A hobby servo reads its angle with a potentiometer on the output axis. Side loads on the output gear must not reach the sensor, yet no rotation may be lost between them. This part links the two.

Heights in mm from the top of the bearing that closes the space below. The sensor's shaft is 3 across, with two flats 1.5 apart from -0.5 up to its end at 2.1, and it enters from below. The gear above has a pocket 9.4 x 3.9, crossed at right angles by a keyway 2.6 wide and 9.5 long; the roof is at 2.3. The flats lie along the pocket's long side.

The axes may be 0.2 out of line, and the gear floats 0.2 lengthwise. The wiper's drag comes to about 0.3 N at the keyway walls. Travel is 100° each way. We need 100,000 a year.

The part slides along the flats one way and along the keyway the other, so only rotation passes. Play is removed by springing it on both, which asks for a resilient, slippery plastic. Moulded acetal does that.

A 9 x 3.4 mm frame has two leaves, 0.8 mm thick, whose jaws stand 1.36 mm apart and grip the 1.5 mm flats. A funnel below leads the shaft in.

Each leaf carries a forked key with two prongs, 0.8 mm thick. Their noses measure 2.72 mm across, so each bends by 0.06 mm in the keyway. With 2.45 mm of free length, a prong presses with about 3 N when new, ten times the wiper's drag. Its strain is 1.5 x 0.8 x 0.06 / 2.45² = 1.2%. Radii of 0.5 mm ease the roots.

The height is 2 mm, which leaves play above and below. The springs will relax with time, so the surplus force is wanted.

CAD program (build123d, mm):

```python
"""Coupler. Origin on the axis, in the underside, which lies 0.2 above the top of the bearing. It slides along x and z on the shaft's flats and along y in the gear's keyway, so it passes on rotation only. Jaws and prongs are drawn before they are sprung."""

from build123d import *

RELIEF = 0.15
SLIP = 0.04  # the funnel's throat is that much narrower, on each side, than the gap between the jaws
CRUSH_R, CRUSH_NOSE = 0.3, 0.5
COUPLER_L, COUPLER_W, COUPLER_H, COUPLER_R = 9, 3.4, 2, 0.6
LEAF_L, LEAF_T, JAW_PITCH, JAW_R, JAW_GRIP, JAW_LEAD_IN = 7.4, 0.8, 2, 0.35, 0.14, 0.6
KEY_SPAN, KEY_W, PRONG_T, PRONG_ROOT_R, SIDE_FLOAT = 9, 2.4, 0.8, 0.5, 0.2
KEYWAY_W, KEY_GRIP, NOSE_INSET = 2.6, 0.12, 0.35
POT_SHAFT_D = 3
POT_FLATS = 1.5


def turned(points, at=(0, 0), mode=Mode.ADD):
    """Revolves a half section of (radius, z) about the upright through a point. A third number rounds that corner."""
    with BuildSketch(Plane((*at, 0), x_dir=(1, 0, 0), z_dir=(0, -1, 0))) as section:
        Polygon(*[point[:2] for point in points], align=None)
        for r, z, rounding in [point for point in points if len(point) == 3]:
            fillet(section.vertices().sort_by_distance((r, z, 0))[0], rounding)
    revolve(section.sketch, Axis((*at, 0), (0, 0, 1)), mode=mode)


def rib(foot_z, nose_z, at):
    """A round upright rib, tapered toward the side from which its mate comes."""
    taper_z = nose_z + (CRUSH_NOSE if foot_z > nose_z else -CRUSH_NOSE)
    turned([(0, foot_z), (CRUSH_R, foot_z), (CRUSH_R, taper_z), (CRUSH_R / 3, nose_z), (0, nose_z)], at)


with BuildPart() as coupler:
    with BuildSketch() as plan:
        RectangleRounded(COUPLER_L, COUPLER_W, COUPLER_R)
        RectangleRounded(KEY_W, KEY_SPAN, RELIEF)
        fillet(plan.vertices().sort_by_distance((0, 0, 0))[:4], PRONG_ROOT_R)
        with GridLocations(0, KEY_SPAN, 1, 2):
            SlotOverall(KEY_SPAN - COUPLER_W, KEY_W - 2 * PRONG_T, rotation=90, mode=Mode.SUBTRACT)
        RectangleRounded(LEAF_L, COUPLER_W - 2 * LEAF_T, COUPLER_R, mode=Mode.SUBTRACT)
        with GridLocations(JAW_PITCH, POT_FLATS - JAW_GRIP + 2 * JAW_R, 2, 2):
            Circle(JAW_R)
    extrude(amount=COUPLER_H)

    # A nose on each prong, and the funnel that leads the shaft between the jaws
    for x in (-1, 1):
        for y in (-1, 1):
            rib(0, COUPLER_H, (x * ((KEYWAY_W + KEY_GRIP) / 2 - CRUSH_R), y * (KEY_SPAN / 2 - NOSE_INSET)))
    with BuildSketch(Plane.YZ):
        throat = (POT_FLATS - JAW_GRIP) / 2 - SLIP
        Polygon((throat + JAW_LEAD_IN * 0.75, 0), (throat, JAW_LEAD_IN), (-throat, JAW_LEAD_IN), (-throat - JAW_LEAD_IN * 0.75, 0), align=None)
    extrude(amount=POT_SHAFT_D / 2 + SIDE_FLOAT, both=True, mode=Mode.SUBTRACT)

result = coupler.part
```
